Four insulated wires, 1.5 mm each, enter a motor's aluminium frame through a milled window under a plastic outlet block. We need the seal between block and frame, and the wires must not chafe on the window's edges.

Datum: the frame's flat, under the block's centre; z outward.

- Frame: flat up to x = 1.2 mm, then curving away at R21.8, 1.4 mm lower at x = 9. Its bore is 35.6 mm, centred at x = 3, 20 mm below the flat. Below y = −2.5 it narrows, and from y = −3 down it is 34.6 mm.
- Window: 10.2 x 5.6 mm, corners R2, centred at (0, −1.7).
- Block: 18 x 13 mm, following the frame's curve at a constant distance of 0.65 mm.
- Two M2 screws at (7, −4.4) and (−7, 4.4).
- Nothing may reach into the frame's bore.
- Dripping water, oil mist, about 90 °C.
- Quantity: 20,000 a year.

The seat is part flat and part curved. A flat die-cut sheet would have to be held in place during assembly and couldn't guard the window. So I mould the gasket to the frame's shape in nitrile rubber, which stands the oil and the heat.

It is 0.8 mm thick, and the 0.65 mm gap squeezes it by 19%, enough to seal without straining two M2 screws. Its outline is 17.8 x 12.8 mm, 0.1 mm inside the block all round. The screw holes are 2.1 mm.

A sleeve grows from the same piece into the window. It is 10.1 x 5.5 mm outside, so it drops in with 0.05 mm to spare on each side and also locates the gasket while the block is put on. With a 0.8 mm wall it leaves 8.5 x 3.9 mm, and the four wires side by side need 6 mm. Its inner end follows the 35.6 mm bore. Where the bore narrows, the sleeve stops about 0.5 mm short of the frame's inner edge; there its 0.8 mm wall still holds the wires off the metal.

The land between the window and the nearer screw hole is about 1.3 mm wide.

The model, in CadQuery:

```python
"""Outlet gasket. Origin on the frame's flat, under the block's centre, z outward; it follows the frame round its corner, and its sleeve keeps the cores off the window's edges."""

import math

import cadquery as cq

HALF = 20
CORNER_R = 6
CORNER_SHIFT = 1.8  # the round corners are struck from beyond the axis: the 7 mm heads of ISO 4762 M4 screws pass along the whole body
SHOULDER_BORE = 35.6  # the frame's bore, above its narrower end
WINDOW = (10.2, 5.6, 2)  # width, height, corner radius
WINDOW_Z = 37.8
OUTLET_Y, OUTLET_Z = 3, 39.5
OUTLET = (18, 13, 5)
GASKET_T = 0.8
GROMMET_PLAY = 0.1  # of the gasket's sleeve, which lines the frame's window
OUTLET_SCREWS = [(7, -4.4), (-7, 4.4)]
BODY_PLANE = cq.Plane(origin=(OUTLET_Y, -OUTLET_Z, -HALF), xDir=(0, 0, -1), normal=(0, 1, 0))


def outline(inset=0, plane="XY", shift=CORNER_SHIFT):
    """The body's section, moved inward by inset. The round corners are struck from shift beyond the axis."""
    h, r, c = HALF - inset, CORNER_R - inset, HALF - CORNER_R
    big = (h + shift) * math.sqrt(0.5) - shift
    small = c + r * math.sqrt(0.5)
    sketch = cq.Workplane(plane).moveTo(h, -shift)
    for s in (1, -1):
        sketch = (
            sketch.threePointArc((s * big, s * big), (-s * shift, s * h))
            .lineTo(-s * c, s * h)
            .threePointArc((-s * small, s * small), (-s * h, s * c))
            .lineTo(-s * h, s * shift)
        )
    return sketch.close()


def saddle(lift):
    """The frame, thicker by lift, as the outlet sees it."""
    return outline(-lift, BODY_PLANE).extrude(2 * OUTLET_Z)


def window(inset):
    """A plug through the window, smaller by inset all round."""
    profile = (
        cq.Sketch()
        .rect(WINDOW[0] - 2 * inset, WINDOW[1] - 2 * inset)
        .vertices()
        .fillet(WINDOW[2] - inset)
    )
    return (
        cq.Workplane("XY", origin=(0, WINDOW_Z - OUTLET_Z, 0))
        .placeSketch(profile)
        .extrude(6, both=True)
    )


sheet = (
    cq.Sketch()
    .rect(OUTLET[0] - 0.2, OUTLET[1] - 0.2)
    .vertices()
    .fillet(0.8)
    .reset()
    .push(OUTLET_SCREWS)
    .circle(1.05, mode="s")
    .reset()
)
bore = cq.Workplane(BODY_PLANE).circle(SHOULDER_BORE / 2).extrude(2 * OUTLET_Z)

gasket = (
    cq.Workplane("XY")
    .placeSketch(sheet)
    .extrude(2, both=True)
    .cut(saddle(0))
    .union(window(GROMMET_PLAY / 2))
    .intersect(saddle(GASKET_T))
    .cut(window(GROMMET_PLAY / 2 + GASKET_T))
    .cut(bore)
)

result = gasket
```
